When a folding chair is opened, its seat comes down on a 22 mm cross tube between the front legs, and a part under each seat rail has to catch that tube and stop the legs from spreading. The rail offers a flat face 24.5 mm wide, 15 mm above the tube's axis when seated, with M6 screws 24 mm ahead of and behind it. The tube pulls forwards with up to 1,580 N, a sitter on the seat's front edge presses down with 1,350 N, and the tube may arrive about 2 mm out of line; 60,000 a year, opened and closed some 300 times a year against a chromed surface.

The tube has to drop in freely from below and yet be held fore and aft, so this is a downward-facing hook. Its bore rests on the tube and has 0.2 mm of play fore and aft. The lips reach 6 mm below the axis: nearly upright at first, to hold the tube, then flared by about 2 mm to lead it in.

I mould it in PA6-GF30, which spares the chrome and runs without grease. The block is 62 × 24 mm, with 4 mm above the tube and under the screws. Pockets make room for the screw heads and keep the walls even, and they leave a gusset on each side.

The gussets carry the pull. Five millimetres above the axis the two are 6.4 mm wide together and about 16 deep, so the stress is 1,580 × 5 / 266 ≈ 30 MPa, well within this nylon's strength.

The part in FreeCAD (millimetres):

```python
"""Seat hook. The origin is the axis of the front cross tube, which enters the flared mouth from below as the seat comes down. Under a sitter the front lip keeps the legs from spreading."""

from math import radians, tan

import FreeCAD as App
import Part
from FreeCAD import Vector

CROSS_D = 22
BEARING_R = 15
BEARING_W = 24
HOOK_L, HOOK_HOLE, HOOK_LIP, HOOK_DROP, HOOK_FLARE = 62, 24, 4, 6, 3
M6_CLEAR = 6.6


def slope(angle):
    return tan(radians(angle))


def oval(w, t, r, z=0):
    x, y = w / 2 - r, t / 2 - r
    centres = [(x, y), (-x, y), (-x, -y), (x, -y)]
    arcs = [
        Part.makeCircle(r, Vector(cx, cy, z), Vector(0, 0, 1), 90 * i, 90 * (i + 1))
        for i, (cx, cy) in enumerate(centres)
    ]
    edges = []
    for i, arc in enumerate(arcs):
        following = arcs[(i + 1) % 4]
        edges += [arc, Part.makeLine(arc.Vertexes[-1].Point, following.Vertexes[0].Point)]
    return Part.Wire(edges)


def tapered(origin, w, t, r, length, draft=0.5):
    """A rounded bar that narrows away from the origin; it widens if the draft is negative."""
    less = 2 * abs(length) * slope(draft)
    sections = [oval(w, t, r), oval(w - less, t - less, r - less / 2, length)]
    return Part.makeLoft(sections, True, True).translated(Vector(*origin))


def across(d, length=60):
    """A hole along y."""
    return Part.makeCylinder(d / 2, length, Vector(0, -length / 2, 0), Vector(0, 1, 0))


r = CROSS_D / 2
levels = [(-HOOK_DROP, 2 * (r + HOOK_LIP) + HOOK_FLARE, BEARING_W - 1), (BEARING_R - HOOK_LIP, HOOK_L - 0.4, BEARING_W - 0.2), (BEARING_R, HOOK_L, BEARING_W)]
hook = Part.makeLoft([oval(length, width, 2, z) for z, length, width in levels], True, True)

mouth = [(r + 0.2, -0.2), (r + 0.5, -HOOK_DROP / 2), (r + HOOK_FLARE, -HOOK_DROP - 1)]
points = [Vector(x, -BEARING_W, z) for x, z in [(-x, z) for x, z in mouth] + mouth[::-1]]
arc = Part.Arc(points[-1], Vector(0, -BEARING_W, r), points[0]).toShape()
outline = Part.Wire(Part.makePolygon(points).Edges + [arc])
hook = hook.cut(Part.Face(outline).extrude(Vector(0, 2 * BEARING_W, 0)))

for way in (-1, 1):
    hook = hook.cut(tapered((way * (r + HOOK_LIP + 16), 0, BEARING_R - HOOK_LIP), 30, BEARING_W - 7, 2, -20, -1))
    for y in (-5.2, 5.2):
        hook = hook.cut(tapered((way * 9, y, BEARING_R), 7.5, 7.6, 1, -r, 1).cut(across(2 * r + 6)))

for x in (-HOOK_HOLE, HOOK_HOLE):
    hook = hook.cut(Part.makeCylinder(M6_CLEAR / 2, BEARING_R, Vector(x, 0, 0)))

result = hook
Part.show(result)
```
